- Holds the left front motor of a quadcopter and leads its wires to the body.
- Datum: centre of the body socket's mouth; x outboard along the socket, y toward the aircraft's tail, z up.
- Socket: six-sided with a flat top, 30 mm deep, for a section 24 mm across its side ridges. It bears on the roof near the mouth and on the floor at its inner end.
- From above, an M3 screw comes through the roof 8 mm inside the mouth. An M3 bolt 24 mm inside reaches a thread below the arm.
- Motor axis at (175.1, −33.5), seat at z −3. Base 26 mm, bell 28 mm; M3 threads on a 16 × 19 mm cross, 3.5 deep. It needs air; its leads face the body.
- A leg clamps on the same six-sided section, 23.5 mm inboard of the motor.
- Three 2 mm wires run through.
- Thrust 8.3 N up; landing 45 N up at the leg.
- 30 a year, stored at up to 60 °C.

The motor lies 33.5 mm ahead of the socket's axis, so the arm runs straight for 83 mm, turns forward by 20° and goes on for 98 mm. The socket and the leg both want the six-sided section, and I keep it throughout as a tube with a 1.8 mm wall. The wires run inside.

PETG, printed lying on the lower flat, puts the layers along the arm. Rings of four small windows lighten the sloping faces and leave top and bottom whole for bending. At the innermost ring, thrust gives about 3 MPa.

Two 8 mm posts stop the screws from crushing the tube. The outer one holds an insert, by which the screw draws the arm up; the bolt passes through the inner one.

The motor sits in a 35 mm cup, and its screws clamp 4.2 mm of the floor. Four slots take the cross either way round, so the leads can always face the arm. Washers fit below, and three holes let in air.

The part in CadQuery (millimetres):

```python
"""Left front arm."""

import math
import cadquery as cq


def polar(start, length, angle):
    return (start[0] + length * math.cos(math.radians(angle)), start[1] + length * math.sin(math.radians(angle)))


def symmetric(half):
    """A closed outline from its right half."""
    return [*half, *[(-a, b) for a, b in half[::-1]]]


M3_CLEAR = 3.4
M3_INSERT = 4.0
INSERT_DEPTH = 6
M3_WASHER_ROOM = 9.6
LEAD_IN = 0.4
ARM_CORNERS, ARM_WALL = 24, 1.8  # six-sided tube, across its side ridges
ARM_HALF = ARM_CORNERS / 2 * math.cos(math.radians(30))
FRONT_INNER = 83
CRANK = 20
FRONT_OUTER = 98
SOCKET_DEPTH = 30
SCREW_IN, BOLT_IN = 8, 24  # from the mouth: a screw draws the arm up on the first land, a bolt down on the second
WINDOW_W, WINDOW_H, WINDOW_FIRST, WINDOW_PITCH, WINDOW_PAST_CRANK = 3.2, 5.5, 23, 8.7, 10
OUTER_WINDOWS = 8
INNER_WINDOWS = 9
CUP_D, CUP_BORE, CUP_FLOOR, CUP_LIP = 35, 31, -3, 1  # floor and lowest rim, from the arm's axis
FAIRING_FROM, FAIRING_TO, FAIRING_FLARE = 17.2, 8, 3.3  # the arm widens into its cup
SHAFT_ROOM, SHAFT_ROOM_DEPTH, CUP_AIR_D, CUP_AIR_AT = 7, 2, 5.5, 12.5
BED_TURN = 45  # the arms lie along the diagonal of the printer's bed
POST_D = 8  # in the arm, for its screw and its bolt
MOTOR_TURN = 45
MOTOR_NEAR, MOTOR_FAR = 8, 9.5  # the two pairs of holes, from the axis
MOTOR_GRIP = 4.2


def hexagon(grow=0):
    """Corner radius of the arm's section, with each face moved out by grow."""
    return ARM_CORNERS / 2 + grow / math.cos(math.radians(30))


def insert_hole(place, d, depth=INSERT_DEPTH):
    """The hole for a heat-set insert, down from place, with a lead-in."""
    lead_in = cq.Solid.makeCone(d / 2 + LEAD_IN, d / 2, LEAD_IN, place, cq.Vector(0, 0, -1))
    return cq.Workplane(origin=place).circle(d / 2).extrude(-depth).union(cq.Workplane(obj=lead_in))


def tube(path, start, grow=0):
    """The arm's section, moved out by grow, swept along path from x = start."""
    line = cq.Workplane("XY").polyline([(start, 0), *path[1:]])
    return (
        cq.Workplane("YZ", origin=(start, 0, 0))
        .polygon(6, 2 * hexagon(grow))
        .sweep(line, transition="right")
    )


def fairing_outline(flare):
    return symmetric([(ARM_CORNERS / 4 + flare, -ARM_HALF), (ARM_CORNERS / 2 + flare, 0), (ARM_CORNERS / 4 + flare, ARM_HALF)])


def arm(path, windows):
    """A six-sided tube along path, from the motor cup at the origin to the socket. windows: (place, heading) of each ring of four."""
    root = cq.Plane(origin=(*path[-1], 0), xDir=cq.Vector(*path[-2]) - cq.Vector(*path[-1]), normal=(0, 0, 1))

    body = tube(path, -8)
    body = body.faces(cq.selectors.NearestToPointSelector((*path[-1], 0))).edges().fillet(0.8)  # lead-in
    cup = cq.Workplane("XY").cylinder(2 * ARM_HALF, CUP_D / 2).faces("<Z").edges().chamfer(1.5)
    fairing = (
        cq.Workplane("YZ", origin=(-FAIRING_FROM, 0, 0))
        .polyline(fairing_outline(0)).close()
        .workplane(offset=FAIRING_FROM - FAIRING_TO)
        .polyline(fairing_outline(FAIRING_FLARE)).close()
        .loft(ruled=True)
    )
    body = body.union(cup).union(fairing).cut(tube(path, -CUP_D / 2, -ARM_WALL))

    body = body.cut(cq.Workplane("XY", origin=(0, 0, CUP_FLOOR)).circle(CUP_BORE / 2).extrude(20))
    rim = (  # the rim falls toward the tip
        cq.Workplane("XZ")
        .moveTo(-14, ARM_HALF)
        .threePointArc((2, 4), (CUP_D / 2 + 1, CUP_LIP))
        .lineTo(CUP_D / 2 + 1, 15)
        .lineTo(-14, 15)
        .close()
        .extrude(CUP_D, both=True)
    )
    body = body.cut(rim)
    wire_way = (  # the wires' gabled way into the cup
        cq.Workplane("YZ", origin=(-CUP_D / 2, 0, 0))
        .polyline(symmetric([(5, CUP_FLOOR), (5, CUP_FLOOR + 4), (1, CUP_FLOOR + 8)])).close()
        .extrude(5)
    )
    body = body.cut(wire_way)
    # room under the shaft's end
    body = body.cut(cq.Workplane("XY", origin=(0, 0, CUP_FLOOR)).circle(SHAFT_ROOM / 2).extrude(-SHAFT_ROOM_DEPTH))
    for width, depth in ((M3_CLEAR, MOTOR_GRIP), (M3_WASHER_ROOM, -ARM_HALF)):  # slots take the 16 x 19 cross either way round, so that the motor's leads face the arm
        slots = (
            cq.Workplane("XY", origin=(0, 0, CUP_FLOOR - MOTOR_GRIP))
            .polarArray((MOTOR_NEAR + MOTOR_FAR) / 2, MOTOR_TURN, 360, 4)
            .slot2D(MOTOR_FAR - MOTOR_NEAR + width, width)
            .extrude(depth)
        )
        body = body.cut(slots)
    air = (  # air under the notches of the motor's base
        cq.Workplane("XY", origin=(0, 0, CUP_FLOOR))
        .pushPoints([polar((0, 0), CUP_AIR_AT, angle) for angle in (-90, 0, 90)])
        .circle(CUP_AIR_D / 2)
        .extrude(-ARM_HALF)
    )
    body = body.cut(air)

    window = cq.Workplane("XY").box(WINDOW_W, ARM_CORNERS, WINDOW_H)
    ring = window.rotate((0, 0, 0), (1, 0, 0), 30).union(window.rotate((0, 0, 0), (1, 0, 0), -30))
    for place, heading in windows:
        body = body.cut(ring.rotate((0, 0, 0), (0, 0, 1), heading).translate((*place, 0)))

    bolt, screw = ((SOCKET_DEPTH - depth, 0) for depth in (BOLT_IN, SCREW_IN))
    body = body.union(cq.Workplane(root).pushPoints([bolt, screw]).cylinder(2 * ARM_HALF, POST_D / 2))
    body = body.cut(cq.Workplane(root).pushPoints([bolt]).cylinder(30, M3_CLEAR / 2))
    return body.cut(insert_hole(root.toWorldCoords((*screw, ARM_HALF)), M3_INSERT))


def cranked_arm():
    crank = (-FRONT_OUTER, 0)
    return arm([(0, 0), crank, polar(crank, -FRONT_INNER - SOCKET_DEPTH, -CRANK)],
               [((-WINDOW_FIRST - k * WINDOW_PITCH, 0), 0) for k in range(OUTER_WINDOWS)]
               + [(polar(crank, -WINDOW_PAST_CRANK - k * WINDOW_PITCH, -CRANK), -CRANK) for k in range(INNER_WINDOWS)])


result = cranked_arm().mirror("XZ").rotate((0, 0, 0), (0, 0, 1), BED_TURN)
```
